Fuel for a small engine rises through this tube into the air stream, and air is mixed into it on the way. Heights are measured down from the axis of a 21 mm throat. A 5.3 mm reamed well runs from the throat's wall at 10.5 mm to a 118° cone at 41 mm; below that the bore is 6.3 mm, and a screwed jet presses upward at 45.5 mm. Bleed air enters the well between 15 and 19.5 mm. Fuel rests at about 29.5 mm and sinks in the well as load rises. An idle passage leaves the lower bore at 43.2 mm, and no air may reach it. The outlet should stand about 3.5 mm into the throat. Petrol with ethanol; 200,000 a year.

The cone decides the layout. A matching cone on the tube's foot, pressed up by the jet, seals the air space above from the idle fuel below.

The tube is 38.5 mm long and turned from brass. Its 5.26 mm lands fit the well with 0.02 mm all round. Between them the outside drops to 3.6 mm, which makes an air jacket and leaves a 0.6 mm wall round the 2.4 mm bore.

Five rows of 0.7 mm holes, 2.5 mm apart from 28 to 38 mm, cross the jacket. One lies near the resting level and four below it, so more air enters as the fuel sinks and the mixture doesn't grow rich with load. Rows alternate by 90°.

Below the cone a 4.8 mm neck with a 1.2 mm cross hole feeds the idle passage. The tip is slimmed to 4 mm, to block less of the throat.

The part in FreeCAD (millimetres):

```python
"""Emulsion tube.

The tip is at z = 0, 7 mm below the throat's axis, and z runs down to the jet. Sizes named X are heights below that axis.
"""

import FreeCAD as App
import Part
from FreeCAD import Vector

WELL_D = 5.3
NOZZLE_X = 7
JACKET_X = (14.5, 39.5)
TUBE_SEAT_X = 41
EMULSION_BORE = 2.4
MAIN_JET_X = 45.5
BLEED_HOLES, IDLE_FEED = [(28 + 2.5 * k, 90 * (k % 2), 0.7) for k in range(5)], (43.8, 0, 1.2)  # height below the throat's axis, angle, diameter

TUBE_LENGTH, TUBE_SEAT, TUBE_R = MAIN_JET_X - NOZZLE_X, TUBE_SEAT_X - NOZZLE_X, WELL_D / 2 - 0.02
JACKET = [x - NOZZLE_X for x in JACKET_X]
TUBE_HOLES = [(x - NOZZLE_X, a, d) for x, a, d in (*BLEED_HOLES, IDLE_FEED)]

# The main jet clamps the tube's foot on its seat, which parts the air jacket from the idle circuit's fuel
profile = [
    (EMULSION_BORE / 2, 0), (1.8, 0), (2, 0.2), (2, 3.6), (TUBE_R, 4.2),
    (TUBE_R, JACKET[0]), (1.8, JACKET[0]), (1.8, JACKET[1]), (TUBE_R, JACKET[1]),
    (TUBE_R, TUBE_SEAT - 0.31), (3.05, TUBE_SEAT - 0.06), (3.05, TUBE_SEAT + 0.9),
    (2.4, TUBE_SEAT + 0.9), (2.4, TUBE_LENGTH - 1),
    (3.05, TUBE_LENGTH - 1), (3.05, TUBE_LENGTH), (EMULSION_BORE / 2, TUBE_LENGTH),
]

outline = Part.makePolygon([Vector(r, 0, z) for r, z in profile + profile[:1]])
blank = Part.Face(outline).revolve(Vector(0, 0, 0), Vector(0, 0, 1), 360)

result = blank
for z, a, d in TUBE_HOLES:
    drill = Part.makeCylinder(d / 2, 6, Vector(-3, 0, z), Vector(1, 0, 0))
    drill.rotate(Vector(0, 0, 0), Vector(0, 0, 1), a)
    result = result.cut(drill)

Part.show(result)
```
